Design the upright plate of a cross member that ties two girders together above a cart's drive unit. The datum is the centre line and the underside of the 15 mm deck.

1. The girders' inner faces are 605 mm either side of the centre. Weld to them and to the deck.
2. Three lengthwise tubes, 100 wide and 150 deep with 20 mm corners, lie against the deck at 0 and ±350 mm. They are lowered in from above and need support.
3. A 50 mm conduit crosses 240 mm to one side, its centre 115 mm down. It is pushed in endwise and then welded.
4. A flange, 200 × 20 mm, is welded along the lower edge.
5. The drive's top is 235 mm down. Keep 10 mm of air between it and the flange.
6. A 49 kN foot, 200 mm wide, may stand on the deck at mid-span.
7. 60 a year.

Height is what limits this member. The drive, the air gap and the flange leave 205 mm, and I use 200, so the flange clears the drive by 15 mm.

The tubes come in from above, so their notches open at the top. Each is 102 mm wide and 150 mm deep with 20 mm corners. A tube has 1 mm at each side and rests on the notch's floor, with 50 mm of web under it. The conduit's hole is 51 mm, set 0.5 mm high so that the conduit lies on its bottom edge for welding.

At mid-span the foot gives 49 kN × (1,210/4 − 200/8) mm = 13.6 kN m. Deck and flange carry that as two chords 217 mm apart: 63 kN on 4,000 mm² of flange, or 16 MPa. The web's weak place is the 50 mm under an outer notch. Together with the flange it bends by 24.5 kN × 51 mm = 1.25 kN m, or about 64 MPa, so 15 mm S235, cut on the laser, is ample.

The model, in OpenSCAD:

```openscad
// Shallow cross web, drawn upright: x runs across the cart from its centre line, y is the height above the tips of the wheel flanges. The deck's underside is y = 555.

$fn = 96;

FLANGE_H = 20;  // of the cart's wheels, below the rail head
DECK_Z = FLANGE_H + 550;
GAUGE = 1435;  // standard gauge on 24 kg/m rail
RAIL_HEAD = 51;
RAIL_Y = (GAUGE + RAIL_HEAD) / 2;
PLATE = 15;
UNDER_Z = DECK_Z - PLATE;
GIRDER_IN = 246;  // inside a girder, between its two webs
GIRDER_IN_Y = RAIL_Y - GIRDER_IN / 2 - PLATE;
SHALLOW_Z = 355;
STRINGER_H = 150;
STRINGER_W = 100;
STRINGER_R = 20;
STRINGER_Y = 350;
STRINGER_PLAY = 1;
CONDUIT_D = 50;
CONDUIT_Y = 240;
CONDUIT_Z = 440;
CONDUIT_PLAY = 0.5;

// A cut plate, with z = 0 in the middle of its thickness.
module plate(thickness) {
    linear_extrude(height = thickness, center = true)
        children();
}

module rounded_rectangle(width, height, r) {
    offset(r = r)
        offset(delta = -r)
            square([width, height], center = true);
}

plate(PLATE)
    difference() {
        translate([-GIRDER_IN_Y, SHALLOW_Z])
            square([2 * GIRDER_IN_Y, UNDER_Z - SHALLOW_Z]);
        for (y = [-STRINGER_Y, 0, STRINGER_Y])
            translate([y, UNDER_Z])
                rounded_rectangle(STRINGER_W + 2 * STRINGER_PLAY, 2 * STRINGER_H, STRINGER_R);
        translate([CONDUIT_Y, CONDUIT_Z + CONDUIT_PLAY])  // the conduit lies on this hole's floor
            circle(r = CONDUIT_D / 2 + CONDUIT_PLAY);
    }
```
